Design the duct through which a robot's camera looks down at the floor. It keeps cables and lamps inside the body out of the picture. Zero is the underside of the body's floor plate, on the camera's axis; x is forward, mm.

- Clear view: 97 square with 10 mm corner radii, over the full height.
- The floor plate is 2 thick. It has an opening 102 square with 12 mm corner radii, and 3.4 mm holes at (±32, ±56) for screws from below.
- The deck's underside is at z 63. The duct must not carry the deck.
- A plate 3 thick lies under the deck and leaves a 104 square free round the axis. At the rear a tongue of it, 38.5 wide, crosses the duct's wall.
- Cables pass beyond x ±51, and boards begin at y ±76.
- No load but its own weight. Dry indoor use.
- Quantity: 5 a year.

A tall thin box at five a year suits nylon powder printing, which needs no mould and no supports. Black PA12 also keeps reflections down.

The walls are 2 mm, so the duct is 101 mm square outside, 0.5 mm clear of the floor's opening on each side and clear of the cables. It is 62.5 mm high and ends 0.5 mm under the deck, so the deck never rests on it. A notch in the rear wall, 41.5 mm wide and 3 mm deep, lets the tongue through with 1.5 mm at each side.

The cables leave no room for a flange at front and rear, so the bosses stand on the other two sides. They rest on the floor plate at z 2, are 9 mm high and hold threaded inserts in 4 mm holes 7 mm deep. The duct itself reaches through the plate to its underside, so the sheet's edge is covered too.

CAD program (build123d, mm):

```python
"""Light shield. Duct from the deck down through the floor, whose underside is z = 0."""

from build123d import *

LOW = Align.CENTER, Align.CENTER, Align.MIN
HIGH = Align.CENTER, Align.CENTER, Align.MAX
LEAD_IN = 0.5
SHEET = 2
FLOOR_Z, DECK_Z = 30, 95
WALL = DECK_Z - FLOOR_Z - SHEET
OPENING, OPENING_R = 97, 10
STIFFENER_T = 3
STIFFENER_PLAY = 1.5
HEAD_FOOT = 38.5
SHIELD_WALL, SHIELD_PLAY = 2, 0.5
SHIELD = OPENING + 2 * SHIELD_WALL
SHIELD_SCREWS, SHIELD_BOSS = (64, 112), 9

with BuildPart() as shield:
    with BuildSketch():
        RectangleRounded(SHIELD, SHIELD, OPENING_R + SHIELD_WALL)
    extrude(amount=WALL - SHIELD_PLAY)
    chamfer(shield.edges().group_by(Axis.Z)[0], LEAD_IN)
    with BuildSketch(Plane.XY.offset(SHEET)):  # bosses for heat-set inserts M3
        with GridLocations(SHIELD_SCREWS[0], 0, 2, 1):
            SlotCenterToCenter(SHIELD_SCREWS[1], SHIELD_BOSS, rotation=90)
    extrude(amount=SHIELD_BOSS)
    with Locations((0, 0, SHEET)), GridLocations(*SHIELD_SCREWS, 2, 2):
        Cylinder(2, 7, align=LOW, mode=Mode.SUBTRACT)
    with Locations((-SHIELD / 2, 0, WALL - SHIELD_PLAY)):  # notch for the stiffener's tongue
        Box(2 * SHIELD_WALL, HEAD_FOOT + 2 * STIFFENER_PLAY, STIFFENER_T, align=HIGH, mode=Mode.SUBTRACT)
    with BuildSketch():
        RectangleRounded(OPENING, OPENING, OPENING_R)
    extrude(amount=WALL, mode=Mode.SUBTRACT)

result = shield.part
```
